We need 4,500 of these small gears a year, three for each joint motor. Each rolls inside a fixed ring gear and carries a larger wheel on the same axis. Heights count from its rear end.

- Ring gear: 80 teeth, module 0.4, 20 degrees, profile shift 0.5, at 4.7 to 8.0; axis 12 mm from its centre.
- Wheel: from 0 to 3. Its bore is broached to this gear's own tooth form, 8.4 mm across the tooth tips.
- Two bushes, 5.5 mm outside and 3 mm long, at 0.2 to 3.2 and 4.8 to 7.8, on a fixed 4 mm pin.
- Thrust washers, 7 mm across, 8.2 mm apart.

Worst case, the ring gear's teeth push with 108 N, and the wheel passes on 0.43 N m. It turns at 1,500 rpm in grease. The shop can't grind teeth.

Twenty teeth follow from the 12 mm centre distance. One pass of the hob cuts them over the full 8 mm, so gear and wheel seat are in time without any setting. On the rear 3 mm the tips are turned down to 8.42 mm, which is 0.02 mm tight in the wheel. The full 9.2 mm teeth beyond make a shoulder for it.

The profile shift of 0.5 matches the ring gear and also lifts the roots to 7.4 mm. That leaves 0.95 mm of steel over the bushes; without it there would be 0.75.

At 108 N the root sees about 108 / (3.3 × 0.4 × 0.36) = 230 MPa. I use 42CrMo4, hardened after hobbing. The flanks are only smoothed in the tumbler, while bore and seat are ground. The 5.49 mm bore grips the bushes, and the length leaves 0.2 mm between the washers.

The model, in build123d:

```python
"""Planet pinion."""

import math
from build123d import *

PRESS = 0.02  # interference of a press fit, added to the shaft
SEAT = 0.01  # interference of the bushes in the bore, whose thin rim bears no more; they go in without retaining compound
EDGE, LEAD_IN = 0.2, 0.3  # broken edges; chamfers that guide a part in
MODULE, PRESSURE_ANGLE = 0.4, 20
PINION_Z = 20
SHIFT = 0.5  # of pinion and ring gear: it thickens the pinion's teeth and its rim over the bushes
THINNING = 0.01
WHEEL_W = 3
PLANET_L = 8
SPLINE_D = 8.4
BUSH_D = 5.5


def tip_d(teeth, shift=0):
    return MODULE * (teeth + 2 + 2 * shift)


def polar(radius, angle):
    return radius * math.cos(math.radians(angle)), radius * math.sin(math.radians(angle))


def half_section(*corners):
    """The half section of a round piece; a corner is (diameter, z) or (diameter, z, chamfer)."""
    with BuildSketch() as section:
        with BuildLine():
            Polyline([(d / 2, z) for d, z, *_ in corners], close=True)
        make_face()
        for d, z, *size in corners:
            if size:
                chamfer(section.vertices().sort_by_distance((d / 2, z, 0))[0], size[0])
    return Plane.XZ * section.sketch


def tooth_flank(teeth, inner_d, outer_d, thinning, shift, points=5):
    """Radius and half angle of a tooth along its involute, from inside to outside."""
    alpha = math.radians(PRESSURE_ANGLE)
    base = MODULE * teeth / 2 * math.cos(alpha)
    at_base = (math.pi / 2 + 2 * shift * math.tan(alpha) - thinning / MODULE) / teeth + math.tan(alpha) - alpha
    first, last = (math.sqrt(max((d / 2 / base) ** 2 - 1, 0.01)) for d in (inner_d, outer_d))
    rolls = [first + (last - first) * k / (points - 1) for k in range(points)]
    return [(base * math.hypot(1, roll), math.degrees(at_base - roll + math.atan(roll))) for roll in rolls]


def toothed(teeth, thinning=THINNING, shift=0, root_d=None, outer_d=None):
    """A spur gear's outline with a tooth on +x; with the diameters given, the room inside a ring gear."""
    root_d, pitch = root_d or MODULE * (teeth - 2.5 + 2 * shift), 360 / teeth
    flank = tooth_flank(teeth, root_d, outer_d or tip_d(teeth, shift), thinning, shift)
    (foot_r, foot), (tip_r, tip) = flank[0], flank[-1]
    with BuildSketch() as gear:
        with BuildLine():
            for angle in (k * pitch for k in range(teeth)):
                for side in (-1, 1):
                    Spline([polar(r, angle + side * half) for r, half in flank])
                    if foot_r > root_d / 2 + 0.001:
                        Line(polar(root_d / 2, angle + side * foot), polar(foot_r, angle + side * foot))
                CenterArc((0, 0), tip_r, angle - tip, 2 * tip)
                CenterArc((0, 0), root_d / 2, angle + foot, pitch - 2 * foot)
        make_face()
    return gear.sketch


def tooth_spaces(teeth, thinning=THINNING, shift=0):
    """What the hob takes from a turned blank."""
    with BuildSketch() as spaces:
        Circle(tip_d(teeth, shift))
        add(toothed(teeth, thinning, shift, outer_d=tip_d(teeth, shift) + EDGE / 2), mode=Mode.SUBTRACT)
    return spaces.sketch


bore_d, seat_d, blank_d = BUSH_D - SEAT, SPLINE_D + PRESS, tip_d(PINION_Z, SHIFT)
with BuildPart() as pinion:
    revolve(half_section((bore_d, 0, LEAD_IN), (seat_d, 0, LEAD_IN), (seat_d, WHEEL_W), (blank_d, WHEEL_W), (blank_d, PLANET_L, LEAD_IN),
                         (bore_d, PLANET_L, LEAD_IN)), Axis.Z)
    extrude(tooth_spaces(PINION_Z, THINNING, SHIFT), PLANET_L, mode=Mode.SUBTRACT)

result = pinion.part
```
